- Carries one powered finger of a hand prosthesis; 400 a year.
- Datum: knuckle axis, x toward the fingertip, z toward the back of the hand.
- The finger turns on a 4 x 18 mm spindle, which must push out for service. Its bracket, 11.6 mm wide, swings between this part's sides.
- Open, the finger leans 24 degrees toward the palm and must stop there against 0.98 N m. The bracket's flat underside then lies 7.55 mm from the axis. The hood over the bracket, 17.6 mm wide, then has its lower edge 0.3 mm above a line that rises rearward from the axis at 24 degrees; round the axis it is cut out to a radius of 4.7 mm.
- A fixed gear wheel on the spindle is held by a metal root, 5 mm wide (y -3.1 to 1.9), whose tail lies at z -8.5 to -4.9 and takes an M2 screw from below at x -16.2.
- The wheel's M1.6 screw, head 3 mm, sits 8.5 mm from the axis, 46 degrees below the rearward line, and is driven from outside.
- Behind, a plate at x -25 with M3 screws at z 4 and -7.5, and a lead hole at y 3.6, z -4.4.
- Width at most 20 mm. Load: 50 N on the finger, 58 mm from the axis.

The piece is a fork with a slanted screw hole, a stop and a closed floor. Milled, it would need many set-ups; sintered PA12 needs one print, and then a reamer through both cheeks in line.

The cheeks are 3 mm thick at the spindle, thin to 1.9 mm at the foot, and stand 12 mm apart, which gives the bracket 0.2 mm a side. The spindle hole is printed small, at 3.7 mm, and reamed to 4.01 mm, a push fit. Sintered holes vary by some 0.2 mm: at 3.97 mm, only 0.04 mm under the reamer, one that prints large would leave the spindle loose. At 3.7 mm even that one leaves the reamer 0.1 mm to cut.

The load turns the wheel with 50 x 58 = 2.9 N m. Nylon round a small wheel wouldn't hold that, so the root's tail passes it to the 3.5 mm floor, 16 mm behind the spindle, at about 180 N.

A ledge beside the root meets the bracket's underside when the finger is open. At 0.98 N m, some 9 mm from the axis, it takes about 110 N.

The foot is 6 mm thick for two 5 mm inserts, and narrows to 14 mm. A 2.4 mm hole takes the leads' grommet, and a 3.7 mm hole lets the key reach the wheel's screw.

CAD program (CadQuery, mm):

```python
"""Knuckle base. Stands along X with its foot at -BASE_L; two cheeks carry the spindle, the floor the wheel's root, and a ledge stops the opening finger."""

import math
import cadquery as cq

LEAN = 24  # an open finger leans toward the palm from its base
SPINDLE_D, SPINDLE_L, SPINDLE_SLIP, LEAD_IN = 4, 18, 0.01, 0.3
CHORD = 5.5
CHORD_ANGLE = 250
BUSH_L = 3
NYLON_RUN = 0.3
SIZING = 0.31  # the spindle hole is drawn as sintered, so much under its reamer: more than sintered holes vary
ROOT_SIDES = (-3.1, 1.9)
ROOT_SCREW_X = -16.2
WHEEL_GRIP = 3
WHEEL_HEAD_D = 3.4
LIMB_Z = 4.55
GAP = 0.15
LUG_R, CHEEK_Y, LEDGE_X = 4.4, 6, (-12.3, -6)
BASE_L, BASE_TOP, BASE_BOTTOM, BASE_FOOT_W, BASE_WALL, BASE_FLOOR = 25, 9, -12, 14, 6, -8.5
BASE_SCREWS = (4, -7.5)
LEAD_HOLE = (3.6, -4.4)
LEAD_HOLE_D = 2.4


def block(x0, x1, y0, y1, z0, z1):
    return cq.Workplane("XY", origin=(x0, y0, z0)).box(x1 - x0, y1 - y0, z1 - z0, centered=False)


def section(x, width):
    """The rounded outline of the base across X."""
    return (
        cq.Sketch()
        .rect(width, BASE_TOP - BASE_BOTTOM + 0.2)
        .vertices()
        .fillet(3)
        .reset()
        .moved(cq.Location((0, (BASE_TOP + BASE_BOTTOM) / 2, x)))
    )


ledge = -LIMB_Z - BUSH_L - 0.1
outline = [
    (-BASE_L, BASE_BOTTOM), (-4.5, BASE_BOTTOM), (-2.1, -7.5), (2.7, -3.4), (0, 0),
    (-BASE_TOP / math.tan(math.radians(LEAN)), BASE_TOP), (-BASE_L, BASE_TOP),
]
lug = cq.Workplane("XZ", origin=(0, SPINDLE_L / 2, 0)).circle(LUG_R).extrude(SPINDLE_L)
envelope = (
    cq.Workplane("YZ")
    .placeSketch(
        section(-BASE_L, BASE_FOOT_W),
        section(-10.5, SPINDLE_L + 0.2),
        section(6, SPINDLE_L + 0.2),
    )
    .loft(ruled=True)
)
# way in for the wheel screw
screw_way = (
    cq.Workplane("YZ")
    .workplane(offset=CHORD + WHEEL_GRIP)
    .circle(WHEEL_HEAD_D / 2 + GAP)
    .extrude(12)
    .rotate((0, 0, 0), (0, 1, 0), LEAN - CHORD_ANGLE)
)
foot_holes = (
    cq.Workplane("YZ", origin=(-BASE_L, 0, 0))
    .pushPoints([(0, z) for z in BASE_SCREWS])
    .circle(2)  # heat-set inserts M3
    .moveTo(*LEAD_HOLE)
    .circle(LEAD_HOLE_D / 2)
    .extrude(BASE_WALL)
)

base = (
    cq.Workplane("XZ", origin=(0, SPINDLE_L / 2, 0))
    .polyline(outline)
    .close()
    .extrude(SPINDLE_L)
    .edges(cq.selectors.NearestToPointSelector((-4.5, 0, BASE_BOTTOM)))
    .fillet(4)
    .union(lug)
    .cut(block(BASE_WALL - BASE_L, 10, -CHEEK_Y, CHEEK_Y, BASE_FLOOR, 15))
    .union(
        block(*LEDGE_X, -CHEEK_Y, ROOT_SIDES[0] - NYLON_RUN, -15.5, ledge)
        .rotate((0, 0, 0), (0, 1, 0), LEAN)
    )
    .intersect(envelope)
    .cut(screw_way)
    # the spindle hole, with its lead-in on the side that the spindle enters
    .copyWorkplane(cq.Workplane("ZX", origin=(0, SPINDLE_L / 2, 0)))
    .cskHole(SPINDLE_D + SPINDLE_SLIP - SIZING, SPINDLE_D + 2 * LEAD_IN, 90)
    .copyWorkplane(cq.Workplane("YX", origin=(ROOT_SCREW_X, 0, BASE_BOTTOM)))
    .cskHole(2.4, 3.8, 90, depth=4)
    .cut(foot_holes)
)

result = base
```
